A damper in a prosthetic leg swings on a 12 mm steel axle that passes through both side walls. We need the piece that keeps this axle from creeping out, one at each end, so 800 a year.

Take the axle's centre on the wall's outer seat as datum. The axle ends flush with that seat and is tapped M8 x 1, 9 mm deep. The seat is a flat recess, 17.4 mm across, in painted aluminium. The damper's 10.6 kN go from axle to wall and never reach this piece; it sees only small endwise thrust. It may stand up to 4 mm out from the seat. Trousers slide over it, and it gets rain and sweat. A fitter removes it with a hand key to service the damper.

Only endwise thrust arrives here, so strength is no issue and I choose 303 stainless, which turns cleanly. Its sulphur lets salt sweat pit it sooner than 304, but the screw is barely loaded, and a pitted one is renewed at service. It is blackened.

The head is 17 mm across, which overlaps the 12 mm axle by 2.5 mm all round and so bears on the wall. It is 2.8 mm high and falls away as a cone from 17 to 10.5 mm, so that cloth slides over it.

The M8 x 1 shank is 8 mm long and stops 1 mm short of the end of the axle's thread. A relief under the head lets the head seat fully. Thread and seat are turned in one chucking, which keeps them square.

Nothing in the screw's shape stops it from turning back, and the damper swings at every step. If the screw works loose, the axle can creep out and the leg give way. So I secure the thread with low-strength threadlocker, which a hand key can break without overloading the thin neck under the head. It cures slowly on stainless, so an activator goes on first. The fitter cleans the thread and puts on both afresh after each service.

A 4 mm hexagon socket, 3 mm deep, takes the key. It reaches just below the head, where about 1 mm of wall is left outside its corners; that is enough for a screw that is only tightened by hand. A small chamfer leads the key in.

The model, in FreeCAD:

```python
"""Pivot screw."""

import math
import FreeCAD as App
import Part
from FreeCAD import Vector

AXLE_THREAD = 8
RELIEF_W = 2.2
PIVOT_HEAD_D, PIVOT_HEAD_TOP_D, PIVOT_HEAD_H, PIVOT_SCREW_L, PIVOT_KEY, PIVOT_KEY_L, PIVOT_KEY_LEAD = 17, 10.5, 2.8, 8, 4, 3, 0.6


def half_section(*points):
    """A face through (radius, z) corners, to be revolved about Z."""
    corners = [Vector(r, 0, z) for r, z in points]
    return Part.Face(Part.makePolygon(corners + corners[:1]))


def bore(at, along, d, depth, point):
    """The room that a drill leaves on its way from at, with a point of that angle."""
    tip = d / 2 / math.tan(math.radians(point / 2))
    room = Part.makeCylinder(d / 2, depth, at, along)
    return room.fuse(Part.makeCone(d / 2, 0, tip, at + along * depth, along))


def countersink(at, along, d, width):
    """The room of a 45 degree chamfer on the mouth of a hole."""
    return Part.makeCone(d / 2 + width, d / 2 - width, 2 * width, at, along)


def hexagon(across_flats, z):
    r = across_flats / 2 / math.cos(math.radians(30))
    corners = [Vector(r * math.cos(math.radians(a)), r * math.sin(math.radians(a)), z) for a in range(0, 360, 60)]
    return Part.Face(Part.makePolygon(corners + corners[:1]))


# 303 stainless, blackened; the thread takes activator and low-strength threadlocker at each fitting
r, tip = AXLE_THREAD / 2, -PIVOT_SCREW_L
screw = half_section((0, tip), (r - 0.7, tip), (r, tip + 0.7), (r, -RELIEF_W), (r - 0.7, -1.5), (r - 0.7, 0), (PIVOT_HEAD_D / 2, 0),
                     (PIVOT_HEAD_D / 2, 1), (PIVOT_HEAD_TOP_D / 2, PIVOT_HEAD_H), (0, PIVOT_HEAD_H)).revolve(Vector(0, 0, 0), Vector(0, 0, 1), 360)
screw = screw.cut(hexagon(PIVOT_KEY, PIVOT_HEAD_H).extrude(Vector(0, 0, -PIVOT_KEY_L)))

top, down = Vector(0, 0, PIVOT_HEAD_H), Vector(0, 0, -1)
screw = screw.cut(bore(top, down, PIVOT_KEY + 0.1, PIVOT_KEY_L + 0.8, 140))
screw = screw.cut(countersink(top, down, PIVOT_KEY, PIVOT_KEY_LEAD))

result = screw.removeSplitter()
Part.show(result)
```
